The box on top of a desktop clean-air bench holds the filter and blower, lowered in from above, and keeps their wiring out of the chamber. Datum: width centre, fascia, underside; x right, y back, z up.

- Posts: tabs 808 apart, M5 at y 16.4, z 18.
- Rear wall: M4 from below, x 0/±352, y 494; rear face y 505.
- Filter 780×440, centre y 250, blowing through 750×410. M4 pillar studs: x 0/±270, y 25/475; end studs x ±393.
- Leaf hinges: M5 at x ±289/±319, z 15.
- Fascia panel: 147×68 at x 171, z 87; M3 at 157×50.
- Rear mains inlet: 27×31 at x 321, z 103; M3 at ±18.
- Lead grommets, 10 mm: (−389, 11), (367, 476), (381, 476).
- Lid 804.6×501.6, top z 172, on ledges welded to front and rear walls.
- Side panes seal underneath.

Filter and blower weigh 120 N. Ethanol wiping, 10–40 °C. 1,000 yearly.

The filter and blower enter from above, so I make an open-topped box: a floor and four plain walls, with no inward lips to catch the 780×440 mm filter. Inside it measures 805.6×502.6 mm.

It is 1.2 mm DC01, laser-cut, folded and welded at the corners. Bare mild steel would rust under wiping, so it is powder-coated.

The 750×410 mm opening leaves floor margins of 29 mm at the sides, 45 mm in front and 50 mm behind. The filter's 15 mm rim lies over them. Each margin is folded up into a 172 mm wall, which stiffens it under the 120 N.

A thread cut in this sheet would give an M5 screw only 1.2/0.8 = 1.5 turns. The screw holes are therefore sized for pressed nuts: 6.4 mm for M5, 5.4 mm for M4 and 4.2 mm for M3. Long cut edges are broken 0.2 mm, because hands reach past them during assembly and filter changes.

CAD program (build123d, mm):

```python
"""Hood. A box with welded corners, open at the top. Its floor frames the ceiling, carries the filter and shuts the electrics off from the chamber.
The solid's origin is at mid-width, mid-depth and the underside, so the fascia stands at y -252.5."""

from math import cos, radians, tan
from build123d import *

WIDTH, DEPTH, HEIGHT = 810, 580, 681
SHEET = 1.2
THIN = 1
SEAM = 0.2  # at box corners
EDGE = 0.2  # cut edges that a hand meets are broken with a brush before bending
EDGE_RUN = 15
CLINCH = {3: (4.2, 6.3, 1.5), 4: (5.4, 7.9, 2), 5: (6.4, 8.7, 2)}  # shank, body, height
BODY_W = WIDTH - 2 * THIN
BACK = DEPTH / 2
FOOT_H = 24
TOP_SCREW_Z = FOOT_H + 7.5
WALL_D = 22
WALL_SCREW_X = (-352, 0, 352)
HOOD_H, HOOD_D = 172, 505
HOOD_Z, HOOD_Y, FASCIA = HEIGHT - HOOD_H, BACK - HOOD_D / 2, BACK - HOOD_D
CEILING = HOOD_Z + SHEET
LEAN = 8.5
AXIS = 7
FOLD = 252
HINGE_X = 304
HINGE_T = 6
HINGE_PITCH = 30
POST_SCREW_Y, POST_SCREW_Z = 20.5, HOOD_Z + 18
FILTER, FILTER_RIM, FILTER_Y = (780, 440, 48), 15, 35
MEDIA = [size - 2 * FILTER_RIM for size in FILTER[:2]]
PILLAR_X = (-270, 0, 270)
PILLAR_PITCH = 450
END_STUD_X = 393
PANEL_X, PANEL_Z, BEZEL = 171, 596, (170, 76, 3)
FILM = 0.3
PANEL_CUT, BEZEL_SCREW_PITCH = (147, 68), (157, 50)
INLET_X, INLET_Z, INLET_CUT, INLET_PITCH, INLET_FLANGE = 321, 612, (27, 31), 36, 3
GROMMET_D = 10
LAMP_HOLES, REED_HOLE = [(x, 261) for x in (367, 381)], (-389, FASCIA + 11)
UP = (0, 0, 1)
DOWN = (0, 0, -1)
RIGHT = (1, 0, 0)
FORE = (0, -1, 0)
AFT = (0, 1, 0)
BASE = (Align.CENTER, Align.CENTER, Align.MIN)
UPRIGHT = Rot(90, 0, 0)


def facing(way, x, y, z):
    return Plane((x, y, z), x_dir=AFT if way[0] else RIGHT, z_dir=way).location


def grid(pitch_x, pitch_y):
    return [(i * pitch_x / 2, j * pitch_y / 2) for i in (-1, 1) for j in (-1, 1)]


def slope_y(inward, z):
    """y of the plane that lies so far behind the hinge axes, at the height z."""
    return FASCIA - AXIS + inward / cos(radians(LEAN)) + (z - HOOD_Z) * tan(radians(LEAN))


AT_HOOD = Pos(0, HOOD_Y, HOOD_Z)
AT_DIFFUSER = Pos(0, FILTER_Y, CEILING)
PILLARS = [(x, s * PILLAR_PITCH / 2) for s in (-1, 1) for x in PILLAR_X]
AT_STUDS = [Pos(x, FILTER_Y + y, HOOD_Z) for x, y in [*PILLARS, (-END_STUD_X, 0), (END_STUD_X, 0)]]
AT_FRONT = Pos(0, FASCIA - AXIS, HOOD_Z) * Rot(-LEAN, 0, 0)
AT_FOLD = AT_FRONT * Pos(0, 0, -FOLD)
AT_PANEL = facing(FORE, PANEL_X, FASCIA, PANEL_Z)
AT_INLET = facing(AFT, INLET_X, BACK, INLET_Z)
AT_REED_HOLE, *AT_LAMP_HOLES = [Pos(x, y, HOOD_Z + SHEET / 2) for x, y in [REED_HOLE, *LAMP_HOLES]]
AT_HINGES = [at * Pos(x, 0, 0) for at in (Pos(0, FASCIA - AXIS, HOOD_Z), AT_FOLD) for x in (-HINGE_X, HINGE_X)]
AT_FLAPS = [at * Pos(x, 0, 0) for at in (AT_FRONT, AT_FOLD) for x in (-HINGE_X, HINGE_X)]
HINGE_ROWS = [at * Pos(0, AXIS - HINGE_T, s * HINGE_PITCH / 2) * UPRIGHT for ats, s in ((AT_HINGES, 1), (AT_FLAPS, -1)) for at in ats]
FASCIA_SCREWS, LEAF_SCREWS = [[row * Pos(s * HINGE_PITCH / 2, 0, 0) for row in rows for s in (-1, 1)] for rows in (HINGE_ROWS[:2], HINGE_ROWS[2:])]
POST_SCREWS = [facing((s, 0, 0), s * WIDTH / 2, slope_y(POST_SCREW_Y, z), z) for z in (TOP_SCREW_Z, POST_SCREW_Z) for s in (-1, 1)]
HOOD_SCREWS = [facing(DOWN, x, BACK - WALL_D / 2, HOOD_Z - SHEET) for x in WALL_SCREW_X]
BEZEL_SCREWS = [AT_PANEL * Pos(x, y, BEZEL[2] - FILM) for x, y in grid(*BEZEL_SCREW_PITCH)]
INLET_SCREWS = [AT_INLET * Pos(s * INLET_PITCH / 2, 0, INLET_FLANGE) for s in (-1, 1)]


def pierce(home, places, d):
    """Holes at places of the product, in the piece that stands at home."""
    with Locations(*[home.inverse() * place for place in places]):
        Cylinder(d / 2, 24, mode=Mode.SUBTRACT)


def break_edges(piece, t, edge, shortest=EDGE_RUN, but=()):
    """Chamfers the outline and cut-outs of a sheet piece on both sides. Edge 0 leaves it as cut."""
    if edge:
        cut = piece.faces().filter_by(lambda face: 2 * face.area < t * sum(side.length for side in face.edges()))
        runs = (set(cut.edges()) & set((piece.faces() - cut).edges())) - set(but)
        chamfer([run for run in piece.edges() if run in runs and run.length > shortest and not run.is_closed], edge)


def folded(points, t, start, end):
    """Sheet bent at right angles: its middle line in y and z, from start to end along x."""
    line = [Vector(point) for point in points]
    legs = [(b - a).normalized() * t / 2 for a, b in zip(line, line[1:])]
    sides = [way.cross(Vector(UP)) for way in (legs[0], *[a + b for a, b in zip(legs, legs[1:])], legs[-1])]
    with BuildPart(mode=Mode.PRIVATE) as strip:
        with BuildSketch(Plane.YZ.offset(start)) as section:
            Polygon(*[p + side for p, side in zip(line, sides)], *[p - side for p, side in zip(line, sides)][::-1], align=None)
            for corner, before, after in zip(line[1:], legs, legs[1:]):
                fillet(section.vertices().sort_by_distance(corner + after - before)[0], t)
                fillet(section.vertices().sort_by_distance(corner + before - after)[0], 2 * t)
        extrude(amount=end - start, dir=RIGHT)
    return strip.part


def pan(length, width, height, lips, t=SHEET):
    """Folded tray. Lips of the walls at -y, +x, +y, -x: inward, negative outward, 0 plain, None no wall."""
    knee = 2 * t
    with BuildPart(mode=Mode.PRIVATE) as tray:
        front, right, back, left = [0 if lip is None else knee for lip in lips]
        with Locations(((left - right) / 2, (front - back) / 2)):
            Box(length - left - right, width - front - back, t, align=BASE)
        for side, lip in enumerate(lips):
            if lip is None:
                continue
            between = side % 2  # these walls are bent first, and their lips leave the punch room for the others
            half, reach = (width / 2, length / 2) if between else (length / 2, width / 2)
            ends = [(-1, lips[side - 1]), (1, lips[(side + 1) % 4])]
            bend = [s * (half - (other is not None) * knee) for s, other in ends]
            wall = [s * (half - (other is not None) * between * (t + SEAM)) for s, other in ends]
            rim = [s * (half - height - 10) for s, _ in ends] if between and lip > 0 else bend
            y, top = t / 2 - reach, height - t / 2
            parts = [folded([(y + 2 * knee, t / 2), (y, t / 2), (y, 2 * knee)], t, *bend)]
            if lip:
                parts.append(folded([(y, top - 2 * knee), (y, top), (lip - reach, top)], t, *rim))
            with Locations(Rot(0, 0, 90 * side)):
                add(parts)
                with Locations((sum(wall) / 2, y, knee)):
                    Box(wall[1] - wall[0], t, height - knee * (2 if lip else 1), align=BASE)
    return tray.part


edge = EDGE

with BuildPart() as hood:
    add(pan(BODY_W, HOOD_D, HOOD_H, (0, 0, 0, 0)))
    for at, size in ((AT_DIFFUSER, MEDIA), (AT_PANEL, PANEL_CUT), (AT_INLET, INLET_CUT)):
        with Locations(AT_HOOD.inverse() * at):
            Box(*size, 4 * SHEET, mode=Mode.SUBTRACT)
    pierce(AT_HOOD, POST_SCREWS[2:] + FASCIA_SCREWS, CLINCH[5][0])
    pierce(AT_HOOD, HOOD_SCREWS, CLINCH[4][0])
    pierce(AT_HOOD, BEZEL_SCREWS + INLET_SCREWS, CLINCH[3][0])
    pierce(AT_HOOD, AT_STUDS, 4)
    pierce(AT_HOOD, [AT_REED_HOLE, *AT_LAMP_HOLES], GROMMET_D)
    inside_seams = hood.edges().filter_by(Axis.Z).group_by(lambda run: round(abs(run.center().X), 1))[-2]
    break_edges(hood, SHEET, edge, but=inside_seams)

result = hood.part
```
